- Closes the top of a hydraulic jack's cylinder, guides and stops its ram, and clamps the oil reservoir.
- Datum: the cylinder's end face. Inside it is an M52 x 1.5 thread, 10 mm deep.
- On that face lie the reservoir's crown, 1.5 mm thick with a 53 mm hole, and a copper washer 52.3 x 59.9 x 2 mm. They need about 29 kN to stay tight.
- The ram's rod is 43.87 mm across. Its 47.9 mm piston must stop 9.5 mm below the datum. A bypass opens 2 mm earlier, so it lands lightly.
- An O-ring 44 x 2.5 mm on the rod keeps unpressurised oil in and dirt out.
- The ram carries a 43.5 mm head that stays on when this part is taken off. A pad overhead comes down to 25 mm above the datum.
- Make 3,000 a year.

Four jobs share one axis here, so this is a turned part, with thread, bore and clamping face cut in one chucking to keep them true. C45 is strong enough: 300 N m of tightening gives about 300 / (0.2 x 0.052 m) = 29 kN, and the thinnest loaded section, at the thread relief, sees 29 kN / 419 mm² = 69 MPa.

The bore is 44 mm. It leaves the rod 0.13 mm of play and lets the 43.5 mm head through. It guides over a length of 24.5 mm, from the stop face 9.5 mm below the cylinder's end to a collar 15 mm above it.

A 64 mm flange covers the copper washer. The 55 mm hexagon alone would leave the washer's rim bare at the flats. The O-ring's groove, 48.3 mm across and 3.4 mm wide, lies inside the hexagon, where 3.35 mm of wall remains at the flats. It squeezes the 2.5 mm cord to 2.2 mm.

The part in FreeCAD (millimetres):

```python
"""Top nut. Guides and stops the ram; at 300 N m it clamps the shell's crown solid on the cylinder's end. Drawn at its height in the jack: z = 0 is the jack's underside, and the cylinder's end face lies at z = 195.5."""

from math import cos, radians, sin, sqrt, tan
import FreeCAD as App
import Part
from FreeCAD import Vector

STROKE, OVERRUN = 152, 2  # under load; beyond it the bypass is open
RAM_TRAVEL = STROKE + OVERRUN
FLOOR_Z = 14
NECK_GASKET = (52.3, 59.9, 2)  # copper washer under the nut's flange: bore, outside, thickness
RELIEF_W = 2.5
LEAD_IN = 0.5
RAM_D = 44
PISTON_L = 18
SHELL_TOP = 197
SHELL_T = 1.5
NUT_D, NUT_FLANGE_T, NUT_AF, NUT_HEX_TOP, NUT_COLLAR_D, NUT_TOP = 64, 2, 55, 207, 49, 210.5
NUT_THREAD = 52
NUT_RELIEF_D = 49.7
WIPER_GROOVE_D = 48.3
WIPER_GROOVE_W = 3.4
WIPER_Z = 202.5
CYLINDER_TOP, NUT_SEAT = SHELL_TOP - SHELL_T, SHELL_TOP + NECK_GASKET[2]
NUT_UNDER = FLOOR_Z + PISTON_L + RAM_TRAVEL


def turned(points):
    """A solid of revolution about Z from (radius, z) points."""
    outline = [Vector(r, 0, z) for r, z in points]
    face = Part.Face(Part.makePolygon(outline + outline[:1]))
    return face.revolve(Vector(0, 0, 0), Vector(0, 0, 1), 360)


def hexagon(af, h):
    """A hexagon on z = 0, its corners turned off at 30 degrees."""
    corner = af / sqrt(3)
    flat = 0.48 * af
    drop = (corner + 0.1 - flat) * tan(radians(30))
    corners = [Vector(corner * cos(radians(a)), corner * sin(radians(a)), 0) for a in range(0, 360, 60)]
    head = Part.Face(Part.makePolygon(corners + corners[:1])).extrude(Vector(0, 0, h))
    return head.common(turned([(0, 0), (corner + 0.1, 0), (corner + 0.1, h - drop), (flat, h), (0, h)]))


# thread, relief, flange and collar
body = turned([
    (0, NUT_UNDER),
    (NUT_THREAD / 2 - 1, NUT_UNDER),
    (NUT_THREAD / 2, NUT_UNDER + 1),
    (NUT_THREAD / 2, CYLINDER_TOP),
    (NUT_RELIEF_D / 2, CYLINDER_TOP),
    (NUT_RELIEF_D / 2, CYLINDER_TOP + RELIEF_W),
    (NUT_THREAD / 2, CYLINDER_TOP + RELIEF_W),
    (NUT_THREAD / 2, NUT_SEAT),
    (NUT_D / 2, NUT_SEAT),
    (NUT_D / 2, NUT_SEAT + NUT_FLANGE_T),
    (NUT_COLLAR_D / 2, NUT_SEAT + NUT_FLANGE_T),
    (NUT_COLLAR_D / 2, NUT_TOP - 1),
    (NUT_COLLAR_D / 2 - 1, NUT_TOP),
    (0, NUT_TOP),
])

# bore with its lead-ins and the wiper's groove
bore = turned([
    (0, NUT_UNDER),
    (RAM_D / 2 + LEAD_IN, NUT_UNDER),
    (RAM_D / 2, NUT_UNDER + LEAD_IN),
    (RAM_D / 2, WIPER_Z - WIPER_GROOVE_W / 2),
    (WIPER_GROOVE_D / 2, WIPER_Z - WIPER_GROOVE_W / 2),
    (WIPER_GROOVE_D / 2, WIPER_Z + WIPER_GROOVE_W / 2),
    (RAM_D / 2, WIPER_Z + WIPER_GROOVE_W / 2),
    (RAM_D / 2, NUT_TOP - LEAD_IN),
    (RAM_D / 2 + LEAD_IN, NUT_TOP),
    (0, NUT_TOP),
])

head = hexagon(NUT_AF, NUT_HEX_TOP - NUT_SEAT).translated(Vector(0, 0, NUT_SEAT))
nut = body.fuse(head).removeSplitter().cut(bore).removeSplitter()

result = nut
Part.show(result)
```
